Three motor shafts leave a pool robot's dry box. This part closes the well round each shaft and holds its bearing and seals.

Zero is the well's rim, outward positive, in mm.
- Well: bore 35.6 to 35.8, with a step at the rim 40.6 wide and 1.5 deep for a 35 x 2 O-ring. Four 2.9 or 3 mm screws on a 52 circle.
- Bearing 10 x 22 x 6, fixed on the shaft from -3 to 3.
- Polished 9 mm shaft from 4 to 16.5, for two lip seals 9 x 19 x 5.
- A gear or propeller begins at 18.
- On the drives a cradle of 26.9 bore, open above, holds the part's outside from 10 to 12.5. There the gear pushes the shaft sideways with up to 67 N, 60 beyond the rim: forward and down when the robot drives forward, mostly up when it reverses.
- Water at 0.34 bar outside.
- 60,000 a year.

Bearing and seals must share one axis. The bearing wants a press fit of a few hundredths; a rubber-covered seal comes 0.15 to 0.3 mm oversize and wants a bore held to about 0.03 mm. A moulded bore needs draft and can't give that. So the cap is moulded in PC-ABS with the bores undersize, then bored true: 21.96 mm from the dry side and 18.96 mm from the wet side. The seals' rubber takes up the 0.04 mm by which their bore is under 19.

A web 2.4 mm thick stays between them. The water pushes the seals inward with about 220 mm² x 0.034 = 7.5 N, and the web takes it. The bearing's seat is 0.4 mm deeper than the bearing, since the shaft already fixes its place.

A 35 mm spigot centres the O-ring, and the 2.8 mm square plate squeezes it by a quarter into the well's step. Between spigot and bearing seat a groove avoids a thick lump of plastic.

The boss is 27 mm at its foot and drops into the cradle, so in forward drive the gear's side load reaches the hull close to the bearing. In reverse the gear lifts the shaft with up to 63 N, and its overhang puts several times that on the bearing. The open cradle can't hold this: only the clamp of the four screws keeps the cap from shifting by up to 0.2 mm in their 3.3 mm holes. That is still to be tested, in reverse at full load. The boss ends at 17 mm, 1 mm short of the gear.

The part in OpenSCAD (millimetres):

```openscad
// Seal cap. Takes the bearing from the dry side and two greased seals from the wet side; the water presses these onto the web between.

$fn = 96;
eps = 0.01;

DRAFT = 1;
PIN_DRAFT = 0.6;  // of the boss that stands in the cradle
CLEAR = 3.3;  // hole for a 2.9 screw

WELL_H = 13;
CAP_SCREW_R = 26;
CAP_T = 2.8;
BEARING = [10, 22, 6];  // 6900
SEAL = [9, 19, 5];  // two lip seals a shaft
SEAT_FIT = 0.04;  // the seats are so much smaller
O_RING = [35, 2];
BEARING_Z = 10;
SPIGOT_L = 3;
CAP_BOSS_D = 27;
SEAL_Z = 6.5;

SEAL_CAP_SCREWS = [for (k = [0:3]) CAP_SCREW_R * [cos(45 + 90 * k), sin(45 + 90 * k)]];
SEAL_CAP_H = SEAL_Z + 2 * SEAL[2] + 0.5;
BEARING_END = BEARING_Z + BEARING[2] + 0.4 - WELL_H;  // the floor of the bearing's seat, from the well's rim; the outer ring has room to find its place

bearing = (BEARING[1] - SEAT_FIT) / 2;
seal = (SEAL[1] - SEAT_FIT) / 2;
corner = 4.6;  // radius of the plate's corners, about the screws

module plate() {
    hull()
        for (at = SEAL_CAP_SCREWS)
            translate(at)
                cylinder(h = CAP_T, r1 = corner, r2 = corner - CAP_T * tan(DRAFT));
}

// spigot for the O-ring
module spigot() {
    rotate_extrude()
        polygon([
            [15.3, eps], [15.3, 0], [15.4, -SPIGOT_L],
            [O_RING[0] / 2 - 0.5, -SPIGOT_L], [O_RING[0] / 2, 0.8 - SPIGOT_L],
            [O_RING[0] / 2 + 0.03, 0], [O_RING[0] / 2 + 0.03, eps]
        ]);
}

// narrows both ways from the plate
module boss() {
    r = CAP_BOSS_D / 2;
    rotate_extrude()
        polygon([
            [0, -SPIGOT_L], [r - SPIGOT_L * tan(DRAFT), -SPIGOT_L],
            [r, 0], [r, CAP_T],
            [r - (SEAL_CAP_H - CAP_T) * tan(PIN_DRAFT), SEAL_CAP_H], [0, SEAL_CAP_H]
        ]);
}

// seats of the bearing and the seals, with the web between
module bore() {
    rotate_extrude()
        polygon([
            [0, -SPIGOT_L - eps], [bearing + 0.5, -SPIGOT_L - eps],
            [bearing + 0.5, -SPIGOT_L], [bearing, 0.5 - SPIGOT_L],
            [bearing, BEARING_END], [9.4, BEARING_END],
            [9.3, BEARING_END + 0.7], [5.5, BEARING_END + 0.7],
            [5.5, SEAL_Z], [seal, SEAL_Z],
            [seal, SEAL_CAP_H - 0.5], [seal + 0.5, SEAL_CAP_H],
            [seal + 0.5, SEAL_CAP_H + eps], [0, SEAL_CAP_H + eps]
        ]);
}

difference() {
    union() {
        plate();
        spigot();
        boss();
    }
    bore();
    for (at = SEAL_CAP_SCREWS)
        translate([at[0], at[1], -eps])
            cylinder(h = CAP_T + 2 * eps, d = CLEAR);
}
```
